A toy quadcopter is switched on and off by a thumb on its roof, while the switch itself sits on a circuit board well below. Design the piece between them. Heights count from the board's top face, on the switch's axis.

- Switch: body 4.5 mm square and 2.9 mm high; plunger 2.5 mm across, its top at 3.8 mm; travel 0.25 mm at 1.6 N. Its solder feet are 0.25 mm high.
- Roof: a round hole of 7.95 mm, bevelled to 8.7 mm on the inside, with a flat seat round the bevel at 10.0 mm. The outer face is at about 13 mm.
- The piece must not fall out, and must never hold the switch down when nobody presses.
- On the assembly line it is set on the switch before the roof is lowered over it, and must stay upright by itself.
- Accent colour red. Dry indoor use, 150,000 a year.

Two things could go wrong: the button jams the switch down, or it topples while the roof is lowered. Both are settled by letting it stand on the switch instead of hanging from the roof.

A 2.2 mm stem rests on the plunger at 3.8 mm. A 9.4 mm flange, wider than the hole even at its 8.7 mm bevel, keeps the button in. The flange's top is at 9.5 mm, half a millimetre under the seat, so the roof cannot press on it.

Below the flange a skirt reaches down to 1.6 mm above the board. Its 6.7 mm bore passes over the switch's corners, which measure 6.4 mm across, and holds the button upright. It stays clear of the solder feet.

The 7.6 mm head ends at 13.7 mm, about 0.7 mm proud of the roof, and stays proud when pressed. Red ABS is moulded with the parting under the flange, so no line shows and no paint is needed.

CAD program (build123d, mm):

```python
"""Power button. Heights count from the floor under the craft; the board's top face is at 24.2."""

from math import radians, tan
from build123d import *

RIB = 0.9
DRAFT = 1
BUTTON_D = 7.6
BUTTON_TOP = 37.9
BUTTON_FLANGE_D = 9.4
BUTTON_FLANGE = 1
BUTTON_SEAT = 34.2
BUTTON_STEM_D = 2.2
BUTTON_FLOAT = 0.5  # the button stands on the switch, so far below its seat that it cannot hold the switch down
BUTTON_SKIRT_BORE, BUTTON_SKIRT_END = 6.7, 25.8  # its skirt goes over the switch's corners and keeps it there while the shells are closed
BOARD_Z = 23.4
BOARD_THICKNESS = 0.8
BOARD_TOP = BOARD_Z + BOARD_THICKNESS
SWITCH_HEIGHT = 3.8


def peg(d, tip, root, draft=DRAFT):
    """A round boss or core pin along z: d across at its tip, wider toward its root."""
    height = abs(root - tip)
    return Solid.make_cone(d / 2, d / 2 + height * tan(radians(draft)), height, Plane((0, 0, tip), z_dir=(0, 0, root - tip)))


def turned(*points):
    """A body turned about z from the corners (radius, height) of its section."""
    return Solid.revolve(Face(Wire.make_polygon([(r, 0, z) for r, z in points])), 360, Axis.Z)


r, under, flange, skirt = BUTTON_D / 2, BUTTON_TOP - 1.3, BUTTON_SEAT - BUTTON_FLOAT, BUTTON_SKIRT_BORE / 2
step = flange - BUTTON_FLANGE
with BuildPart() as p:
    add(turned((0, BUTTON_TOP), (r - 1.4, BUTTON_TOP), (r - 1.1, BUTTON_TOP - 0.25), (r - 0.8, BUTTON_TOP), (r - 0.4, BUTTON_TOP), (r - 0.05, BUTTON_TOP - 0.4), (r, flange),
               (BUTTON_FLANGE_D / 2, flange), (BUTTON_FLANGE_D / 2, step), (skirt + RIB + 0.07, step), (skirt + RIB, BUTTON_SKIRT_END), (skirt + 0.3, BUTTON_SKIRT_END),
               (skirt, BUTTON_SKIRT_END + 0.3), (skirt - 0.07, step), (r - 1, step), (r - 1.1, under), (0, under)))
    add(peg(BUTTON_STEM_D, BOARD_TOP + SWITCH_HEIGHT, under, 0.6))

result = p.part
```
